The steel manifold under a hydrogen furnace's quartz tube needs two identical ports. One feeds gas to a quartz injector; the other lets a quartz thermocouple sheath out.

Measure radially from the manifold's axis. Its wall runs from 142 to 152 mm, with a 16 mm radial hole for each port, 45 mm above the mouth. Water-cooling pipes above and below leave 43 mm of height, centred on the hole.

Both quartz parts are 6 mm thick and are pushed in by hand from inside, as far as 164 mm. An O-ring, 6 x 1.5 mm, must grip and seal each, and must be replaceable from inside. The thermocouple's 4 mm tail goes on outward. On the other port, a gas fitting with a 6.35 mm tube end, bored 4.6 mm, is butt-welded at 170 mm.

Pressure stays within 2 kPa of the room's. Any metal that the gas meets must be clean and smooth. We need 300 ports a year.

Everything here lies on one axis, so the port is turned from 316L bar. It is welded into the manifold and electropolished with it, since process gas touches it.

The body is 16 mm in diameter to fill the manifold's hole, and 28 mm long, from the inner wall at 142 mm to the fitting at 170 mm. Its last 4 mm are turned down to 6.35 mm with a 4.6 mm bore, which matches the fitting's tube for a butt weld. The same bore lets the thermocouple's 4 mm tail through.

From inside, a 6.3 mm socket runs 22 mm deep. Its shoulder stops the quartz at 164 mm, and its length keeps the quartz straight.

The O-ring's groove is 8.4 mm across and 2 mm wide, and begins 3 mm from the inner end, where a pick can reach it. Round 6 mm quartz it leaves 1.2 mm for a 1.5 mm cord, a squeeze of 20%. On the thermocouple's port this ring is what keeps hydrogen in.

The model, in CadQuery:

```python
"""Inlet port. z runs outward from its inner end, which lies 142 mm from the manifold's axis."""

import cadquery as cq

SEAL_BORE = 4.6
LINE_D = 6.35
INJECTOR_D = 6
INLET_D = 16
INLET_L = 28
INJECTOR_SEAT, INJECTOR_SOCKET = INJECTOR_D + 0.3, 22

port = (
    cq.Workplane("XY")
    .circle(INLET_D / 2)
    .extrude(INLET_L - 4)
    .faces(">Z")
    .workplane()
    .circle(LINE_D / 2)
    .extrude(4)
    .faces(">Z")
    .workplane()
    .hole(SEAL_BORE)
)
port = port.cut(cq.Workplane("XY").circle(INJECTOR_SEAT / 2).extrude(INJECTOR_SOCKET))
# O-ring groove
port = port.cut(
    cq.Workplane("XY").workplane(offset=3).circle((INJECTOR_D + 2.4) / 2).extrude(2)
)

result = port
```
